A tracked carrier can ground its belly on a kerb or a rock in the gap between its front and rear tracks. Design the piece that takes the scrape there, one under each edge of the belly; 20 a year.

The belly is 6 mm aluminium plate, and its edges are at y ±392 from the centreline. Up at the sprocket and the idler, the gap between the tracks runs from x 30 to x 133, measured from the hull's middle; at the belly's height, where the tracks slope away, it runs from about x -140 to x 245, and the rear track can creep 28 further forward. Half the laden machine, 12.6 kN, may come down on one edge. The belly's underside is 195 above the ground, and 150 must stay clear. Expect mud, water and grit.

This is a wearing piece on an aluminium hull, so plain 6061 flat bar does it: sawn to length, welded on and painted, with nothing to machine.

The bar is 480 long, from x -185 to 295, and its lower face runs from x -150 to 260, past both ends of the 385 mm gap at the belly's height. A bar of 158, from x -8 to 150, covers the 103 mm between idler and sprocket, but leaves 132 of each edge bare astern of it, and 95 ahead. Both ends are sawn at 30° to the belly, because square ones are 20 mm steps that catch on a kerb instead of sliding over it. The bar is 40 wide and centred at y 370, which puts it close to the hull's side, where the belly is stiffest. A kerb's edge bears on a strip across the bar, not on its whole face: on 40 x 10 mm, 12.6 kN is 32 MPa, which the bar itself stands even where the weld has softened it.

A height of 20 gives a good depth to wear away before the 6 mm belly is touched, and still leaves 175 above the ground.

The part in CadQuery (millimetres):

```python
"""Skid. Drawn with x from the hull's middle, y from the bar's own middle, which lies 370 from the centreline, and its top, which is welded to the belly, at z = 0."""

import math
import cadquery as cq

SKID_XS = (-185, 295)  # past both ends of the gap between the tracks at the belly's height
SKID_W = 40
SKID_H = 20
SKID_SLOPE = 30  # degrees between the belly and the bar's sawn ends

x0, x1 = SKID_XS
run = SKID_H / math.tan(math.radians(SKID_SLOPE))

# the ends slope, so that they slide over a kerb
result = (
    cq.Workplane("XZ")
    .polyline([(x0, 0), (x0 + run, -SKID_H), (x1 - run, -SKID_H), (x1, 0)])
    .close()
    .extrude(SKID_W / 2, both=True)
)
```
